This is the body of a reusable centrifuge tube, which holds 10 mL below its neck and shows the pellet through its wall; 500,000 are needed a year. Heights are from its lowest point. It spins with 8 mL at 50,000 g and 4 °C in round-bottomed pockets of 16.2 to 16.5 mm bore that back it up to 70 mm, and it is autoclaved at 121 °C and wiped with ethanol and bleach. A screw cap stops on its rim at 84.7 mm, pressing with up to 343 N in the spin. The cap's skirt ends at 76.4 mm, and its thread (13.3 mm at its widest, 2.12 mm pitch, one start, right hand) runs from 77.34 mm up to the rim. It turns in a groove in the neck, 1 mm wide between the 13 mm crests and 11.5 mm across its root, with flanks 10 degrees off square under each turn of the neck's thread and 20 degrees above. A ring under the cap plugs the mouth: it is 9.27 mm at the rim, with a 0.15 mm root fillet, and 9.2 mm at 0.5 mm below. Pipettes of 8 mm must enter with air to spare.

The wall must stretch onto the pocket, show the pellet and survive the autoclave, so it is medical polypropylene. The barrel is 13.6 mm inside and the mouth only 9 mm. No core could come out, so the tube is blow moulded, with the blow pin sizing the bore.

- **Barrel:** 16 mm with an 8 mm bottom radius, 0.2 mm under the smallest pocket. The 1.2 mm wall leaves 10 mL below the neck.
- **Shoulder:** a 5 mm radius from 70.2 mm, blended into a 12 mm neck. It avoids a sharp corner where a blown wall would thin, and ends 1.7 mm below the cap.
- **Thread zone:** 13 mm crests start at 76.94 mm, 0.4 mm below the cap's thread, so the rim stops the cap first.
- **Mouth:** the 9 mm bore squeezes the ring 0.1 mm a side. A lead-in 0.5 mm deep at 30 degrees clears the ring's root fillet. It leaves a flat rim of 30 mm², which sees 343 / 30 = 11 MPa.

The model, in build123d:

```python
"""Tube."""

from math import radians, sqrt, tan
from build123d import *

barrel_d = 16
shoulder_z = 70.2  # where the barrel ends
shoulder_r = 5
neck_d = 12
neck_blend = 1
tube_h = 84.7  # the rim, on which the cap stops
wall = 1.2
thread_d = 13  # the neck's crests; the thread is drawn plain, without its groove
pitch = 2.12  # 12 to the inch
turns = 3
overrun = 0.4  # neck thread left below the shut cap's
thread_end = 30  # the slope at both ends of the neck's thread
land_d = 11.4  # plain land under the rim, clear of the cap's thread
land_h = 1
thread_top = tube_h - land_h
thread_z = thread_top - turns * pitch - overrun
crest_top = thread_top - (thread_d - land_d) / 2 * tan(radians(thread_end))
bore_d = land_d - 2 * wall
mouth_lead = 0.5  # depth of the lead-in for the seal ring
mouth_angle = 30  # clears the ring's root and leaves a rim 0.9 wide
mouth_d = bore_d + 2 * mouth_lead * tan(radians(mouth_angle))


def flask(inset, neck, top):
    """Round bottom, barrel and shoulder lying inset under the tube's outside, and a plain neck of that diameter up to top."""
    r, neck_r, arc_r = barrel_d / 2 - inset, neck / 2, shoulder_r - inset
    neck_z = shoulder_z + sqrt(arc_r**2 - (arc_r - r + neck_r) ** 2)
    with BuildPart() as body:
        with BuildSketch(Plane.XZ) as half:
            with BuildLine():
                RadiusArc((0, inset), (r, barrel_d / 2), -r)
                Line((r, barrel_d / 2), (r, shoulder_z))
                RadiusArc((r, shoulder_z), (neck_r, neck_z), -arc_r)
                Polyline((neck_r, neck_z), (neck_r, top), (0, top), (0, inset))
            make_face()
            fillet(half.vertices().sort_by_distance((neck_r, neck_z, 0))[0], neck_blend + inset)
        revolve(axis=Axis.Z)
    return body.part


def tube_outside():
    run_out_z = thread_z - (thread_d - neck_d) / 2 * tan(radians(thread_end))
    with BuildPart() as body:
        add(flask(0, neck_d, run_out_z))
        with BuildSketch(Plane.XZ):  # thread and land
            Polygon((0, run_out_z), (neck_d / 2, run_out_z), (thread_d / 2, thread_z), (thread_d / 2, crest_top),
                    (land_d / 2, thread_top), (land_d / 2, tube_h), (0, tube_h), align=None)
        revolve(axis=Axis.Z)
    return body.part


with BuildPart() as tube:
    add(tube_outside())
    add(flask(wall, bore_d, tube_h), mode=Mode.SUBTRACT)
    with Locations((0, 0, tube_h)):  # lead-in
        Cone(bore_d / 2, mouth_d / 2, mouth_lead, align=(Align.CENTER, Align.CENTER, Align.MAX), mode=Mode.SUBTRACT)

result = tube.part
```
